A drop-out fuse holder swings on this part, which carries 100 A, clamps the fuse link's 4.5 mm tail, and is lifted out by a hookstick finger 16 mm thick. From its swing axis, with the holder upright, it turns in 13 mm pockets in cheeks 54 mm apart inside and 68 mm outside; a 6 mm toggle pin sits 6.5 mm ahead and 35.5 mm up between ears 20 mm apart, and the tube's heel, 14 mm wide, rests against it 10 mm ahead and 20 to 25 mm up. Sprung contacts, 13 mm wide and 19 mm to either side, push forward and 11° upward from 14 mm behind and 8 mm up, and should help the toggle fold forward; a flipper, 20 mm wide, swings 90° on a coaxial 5 mm pin, its heel sweeping a radius of 14.5 mm, and 30,000 a year face salt and an estimated 37 N m when the holder falls. Lugs standing 8 mm in from the cheeks end the swing after 165°, bearing on this part from 10.5 mm off the axis outward; a second pair, 6 to 14 mm behind and 21 to 25 mm up, takes the closed holder's recoil. Under the heel a latch finger, 5.5 mm wide and 11 to 17.5 mm ahead, reaches down into the flipper's window and locks the toggle. A torsion spring of 1.7 mm wire round the pin drives the flipper and has one leg in this part.

The part is one sand casting in phosphor bronze, which conducts and runs well in a pocket. Silver covers it for the contacts.

The journals are 12.7 mm thick and 74 mm over their ends, so they pass right through both cheeks. Cams 51 mm wide leave 1.5 mm to each cheek.

The contacts bear on milled lands of 24.5 mm radius, centred 10 mm ahead of the axis and 12.5 mm above it. Their thrust then passes about 10 mm above the axis and turns the trunnion forward, which helps fold the toggle. Lands concentric with the journals would only brake it.

The knuckle is 18 mm wide for the 20 mm fork, and a milled pad below it meets the heel. Between the cams a recess of 15.3 mm radius takes the flipper; a step stops it both ways. Behind are the eye for the hookstick and a hole for an M8 stud, which clamps the tail.

CAD program (CadQuery, mm):

```python
"""Trunnion."""

from math import cos, radians, sin
import cadquery as cq

CAST_DRAFT = 1.5
STOCK = 1.5
BOLT_D = 8
JOURNAL_D = 12.7
JOURNAL_END = 37
JOURNAL_CHAMFER = 0.8
TOGGLE = (6.5, 35.5)
TOGGLE_BORE = 6.2
HEEL_X = 10
HEEL_W = 14
LATCH_SLOT = 9
FRAME_Y, KNUCKLE_Y, KNUCKLE_Z, CAM_Y, CAM_R, HUB_R, RECESS_R = 10.7, 9, 27.5, 25.5, 24, 8.5, 15.3
# the web's two convex parts, which overlap behind its inner corner at (3, 13)
CAM_WEB, CAM_WEB_T = [[(-1, 0), (5, 19.5), (-1, 19.5)],
                      [(-2, 9.5), (8, 16.5, 2), (8, 26.5, 2), (-4, 26.5, 2), (-9, 17)]], 5
LAND, LAND_R, LAND_ARC, LAND_H, LAND_CUTTER, LAND_RUNOUT = (10, 12.5), 24.5, (180, 41), 0.6, 19.05, 2
HEEL_PAD, HEEL_PAD_H = (20.3, 25.5), 1  # milled stop of the straight toggle
STUD_SEAT = (-30.5, 13)
STUD_ANGLE = 32
STUD_DEPTH = 14
LEG_DEPTH = 9
EYE = [(-37, 27.5, 3), (-20, 48, 8), (-12, 49, 8), (-0.5, 40.5, 3), (-8, 21.5, 3), (-24, 21.5, 3)]
RAIL_SLOT, RAIL_GAP = [(-42, 35), (-9, 35), (-9, 60), (-42, 60)], 8
PIVOT_D = 5
FLIPPER_TOP = 9.2
DROOP = 12
COIL_WIRE, COIL_R, COIL_PITCH, COIL_TURNS, COIL_LEG, COIL_RISE, LEG_HOLE = 1.7, 6.8, 1.75, 9, 21, (55, DROOP + 2.1), 2


def step(point, length, angle):
    """The point that lies a length away in the side view, at an angle from +x toward +z."""
    return point[0] + length * cos(radians(angle)), point[1] + length * sin(radians(angle))


def spot(point, y=0):
    return cq.Location((point[0], y, point[1]))


def turn(angle):
    return cq.Location((0, 0, 0), (0, 1, 0), angle)


def leaned(point, angle):
    """A point of the side view turned forward about the origin."""
    return step(step((0, 0), point[0], -angle), point[1], 90 - angle)


TRUNNION = [(*step(STUD_SEAT, -14, -STUD_ANGLE), 1.5), step(STUD_SEAT, 26, -STUD_ANGLE), leaned((0, FLIPPER_TOP), DROOP), (*leaned((14.5, FLIPPER_TOP), DROOP), 1),
            (16, 12.5, 2), (HEEL_X - HEEL_PAD_H, 19.5, 1), (HEEL_X - HEEL_PAD_H, 28, 3), (13.5, 32.5, 4), (13.5, 39.5, 7), (-11.5, 54, 11), (-22, 52, 11), (-43.5, 25, 4)]
CAM = [(0, 0), (0, CAM_R, 1.5), (*step((0, 0), CAM_R, 107), 15), (*step((0, 0), CAM_R, 125), 1.5), step(LAND, LAND_R - LAND_H, LAND_ARC[0] + 5)]
COIL_ANGLE = 360 * COIL_TURNS - 180 + COIL_RISE[0] - COIL_RISE[1]
COIL_Y = COIL_PITCH * COIL_ANGLE / 720
COIL_END = step((0, 0), COIL_R, 270 - COIL_RISE[0])
LEG_TIP = spot(step(COIL_END, COIL_LEG, 180 - COIL_RISE[0]), COIL_Y)
STUD = spot(STUD_SEAT) * turn(180 + STUD_ANGLE)
LEG_SEAT = LEG_TIP * turn(90 + COIL_RISE[0]) * cq.Location(((COIL_WIRE - LEG_HOLE) / 2, 0, LEG_DEPTH - 1))


def outline(points):
    """A sketch through corners, rounded where they have a radius."""
    corners = [cq.Vector(p[0], p[1], 0) for p in points]
    sketch = cq.Sketch().face(cq.Wire.makePolygon(corners, close=True))
    for u, v, *radius in points:
        if radius:
            sketch = sketch.reset().vertices(cq.selectors.NearestToPointSelector((u, v, 0))).fillet(radius[0])
    return sketch.reset()


def disc(d):
    return cq.Sketch().circle(d / 2)


def drafted(sketch, start, depth, angle=CAST_DRAFT):
    """A cast feature on both sides of the parting, y = 0."""
    half = cq.Workplane("XZ", origin=(0, -start, 0)).placeSketch(sketch).extrude(depth, taper=angle)
    return half.union(half.mirror("XZ", (0, 0, 0)))


def slab(points, width):
    """A straight feature, centred on the parting."""
    return cq.Workplane("XZ").polyline(points).close().extrude(width / 2, both=True)


def cross_hole(centre, d):
    return cq.Workplane("XZ").center(*centre).circle(d / 2).extrude(2 * JOURNAL_END, both=True)


def pierce(place, size, depth):
    return cq.Workplane(cq.Plane(place)).circle(size / 2).extrude(depth, both=True)


def cast_land():
    r = LAND_R + 1.2 * STOCK
    start, sweep = LAND_ARC
    return (
        cq.Sketch()
        .arc(step(LAND, r, start), step(LAND, r, start + sweep / 2), step(LAND, r, start + sweep))
        .segment((-1, 0))
        .segment((-1, LAND[1]))
        .close()
        .assemble()
    )


def trunnion_body():
    # for flipper and spring; the step at its front stops the flipper both ways
    stop = [(FLIPPER_TOP, 0), (FLIPPER_TOP + RECESS_R, 0), (FLIPPER_TOP + RECESS_R, RECESS_R), (FLIPPER_TOP, RECESS_R)]
    recess = drafted(disc(2 * RECESS_R), 0, FRAME_Y, -CAST_DRAFT).cut(
        drafted(outline([leaned(p, DROOP) for p in stop]), 0, FRAME_Y)
    )
    front = HEEL_X - 2 * HEEL_PAD_H
    knuckles = outline([(-50, KNUCKLE_Z), (20, KNUCKLE_Z), (20, 60), (-50, 60)])

    body = (
        drafted(outline(TRUNNION), 0, FRAME_Y)
        .cut(recess)
        .cut(drafted(outline(EYE), -FRAME_Y, FRAME_Y))
        .cut(drafted(knuckles, -FRAME_Y, FRAME_Y - KNUCKLE_Y, 15))
        .cut(slab(RAIL_SLOT, RAIL_GAP))
        .cut(slab([(front, 0), (20, 0), (20, HEEL_PAD[0] + 1), (front, HEEL_PAD[0] + 1)], LATCH_SLOT))
        .union(slab([(front, HEEL_PAD[0]), *[(HEEL_X, z) for z in HEEL_PAD], (front, HEEL_PAD[1])], HEEL_W))
    )
    for points in CAM_WEB:
        body = body.union(drafted(outline(points), FRAME_Y, CAM_WEB_T))
    for sketch in (outline(CAM), disc(2 * HUB_R), cast_land()):
        body = body.union(drafted(sketch, FRAME_Y, CAM_Y - FRAME_Y))
    return body.union(drafted(disc(JOURNAL_D), CAM_Y, JOURNAL_END - CAM_Y, 0))


def land_cut():
    """The cutter's sweep along both lands."""
    first = LAND_ARC[0] - LAND_RUNOUT
    last = LAND_ARC[0] + LAND_ARC[1] + LAND_RUNOUT
    middle = (first + last) / 2
    path_r, outer_r = LAND_R + LAND_CUTTER / 2, LAND_R + LAND_CUTTER
    half = (
        cq.Workplane("XZ", origin=(0, -FRAME_Y, 0))
        .moveTo(*step(LAND, LAND_R, first))
        .threePointArc(step(LAND, LAND_R, middle), step(LAND, LAND_R, last))
        .threePointArc(step(step(LAND, path_r, last), LAND_CUTTER / 2, last + 90), step(LAND, outer_r, last))
        .threePointArc(step(LAND, outer_r, middle), step(LAND, outer_r, first))
        .threePointArc(step(step(LAND, path_r, first), LAND_CUTTER / 2, first - 90), step(LAND, LAND_R, first))
        .close()
        .extrude(CAM_Y - FRAME_Y)
    )
    return half.union(half.mirror("XZ", (0, 0, 0)))


result = (
    trunnion_body()
    .cut(land_cut())  # the lands are milled
    .faces("<Y or >Y")
    .edges()
    .chamfer(JOURNAL_CHAMFER)
    .cut(cross_hole((0, 0), PIVOT_D))
    .cut(cross_hole(TOGGLE, TOGGLE_BORE))
    .cut(pierce(STUD, BOLT_D, STUD_DEPTH))
    .cut(pierce(LEG_SEAT, LEG_HOLE, LEG_DEPTH))
)
```
